This is the one-pronged jaw of a laboratory clamp that grips round converter cases, 76 to 89 mm across. A forked jaw faces it.

Datum: the pivot's axis, at mid-height; x runs along the jaw, and y outward. The pivot is a 4 mm rivet. The head's hollow is 11 mm high and ends 21.5 mm from the pivot on the clamp's centre line, or about 25 mm along the jaw at its widest. The other jaw's hub fills the space from 2.5 mm below mid-height downward, within a radius of 6 mm. A spring fills the 5 mm between the hubs, out to a radius of 3.7 mm; its 0.8 mm leg, 13 mm long, pushes outward at y = 3.3. The head's wall stops the jaw at 38 degrees from the clamp's centre line, where the wall lies at y = 7.

A round-tipped M6 screw pushes on the jaw's outer side with 330 N, about 19 mm from the pivot. The case's centre lies on the centre line. A soft sleeve, 1.2 mm thick, will cover the gripping end. Splashes and ethanol; 1,000 a year.

A case is held securely if the jaw touches it at two places, so the jaw runs straight for 78 mm, then turns in by 42 degrees for 21 mm. At 38 degrees open, the bare jaw leaves room for a radius of 47.5 mm. The largest case needs 44.5 plus 1.2 for the sleeve.

The bent, tapering shape with its offset hub suits investment casting. The bar is 5.4 mm thick, from y = 1.6 to 7. It is 10.4 mm high in the head, for 0.3 mm of play above and below, and tapers to 5.5 mm towards the tip.

The hub is 2.7 mm thick and lies at the top, which leaves room for spring and second hub. Its hole is reamed to 4.1 mm.

The weakest place is the spring's seat, where 3.3 mm is left. The case pushes back with about 330 × 19 / 70 = 90 N, so the pivot takes 240 N. At 14 mm that gives 240 × 14 / 18.9 = 180 MPa. Cast 304 yields near 200, so I choose 17-4PH, aged.

The model, in build123d:

```python
"""Single jaw."""

from math import cos, radians, sin
from build123d import *

HEAD_FRONT = 21.5
PIVOT_HOLE = 4.1
JAW_IN, JAW_OUT, JAW_KNEE, JAW_TIP, JAW_BEND, JAW_ROOT_T, JAW_T = 1.6, 7, 78, 21, 42, 10.4, 5.5
HUB_R, HUB_T, SEAT_L = 6, 2.7, 14
FORK_R = 16
SLEEVE_FROM = 55
WIRE = 0.8
COIL_R = 3.3


def polar(r, angle):
    return Vector(r * cos(radians(angle)), r * sin(radians(angle)))


def jaw_outline(start, grow):
    """A jaw seen along its pivot: straight to the knee, then bent in."""
    y = (JAW_IN + JAW_OUT) / 2
    knee = Vector(JAW_KNEE, y)
    with BuildSketch() as outline:
        with BuildLine():
            FilletPolyline((start, y), knee, knee + polar(JAW_TIP + grow, -JAW_BEND), radius=7)
        trace(line_width=JAW_OUT - JAW_IN + 2 * grow)
    return outline.sketch


def jaw(side_view, reamed):
    """A jaw along x with its back toward +y; its hub lies above the spring, the other jaw's below."""
    with BuildPart() as body:
        extrude(jaw_outline(0, 0), amount=FORK_R + 1, both=True)
        with BuildSketch(Plane.XZ):
            add(side_view)
        extrude(amount=30, both=True, mode=Mode.INTERSECT)
        with BuildSketch():  # room for the other hub, and the seat of the spring's leg
            Circle(HUB_R + 0.5)
            Polygon((0, 0), (SEAT_L + 4, 0), (SEAT_L, COIL_R + WIRE / 2), (0, COIL_R + WIRE / 2), align=None)
            Rectangle(2 * HUB_R, 3 * JAW_OUT)
        extrude(amount=JAW_ROOT_T / 2, both=True, mode=Mode.SUBTRACT)
        with BuildSketch(Plane.XY.offset(JAW_ROOT_T / 2)):
            Circle(HUB_R)
            Polygon((0, 0), (HUB_R, 0), (HUB_R + 2, COIL_R + WIRE / 2), (HUB_R + 2, JAW_OUT), (HUB_R, JAW_OUT), (0, HUB_R), align=None)
        extrude(amount=-HUB_T)
        if reamed:
            Hole(PIVOT_HOLE / 2)
    return body.part


reamed = True

with BuildSketch() as side_view:
    Polygon((0, 0), (100, 0), (100, JAW_T / 2), (SLEEVE_FROM - 3, JAW_T / 2), (HEAD_FRONT + 3, JAW_ROOT_T / 2), (0, JAW_ROOT_T / 2), align=None)
    mirror(about=Plane.XZ)

result = jaw(side_view.sketch, reamed)
```
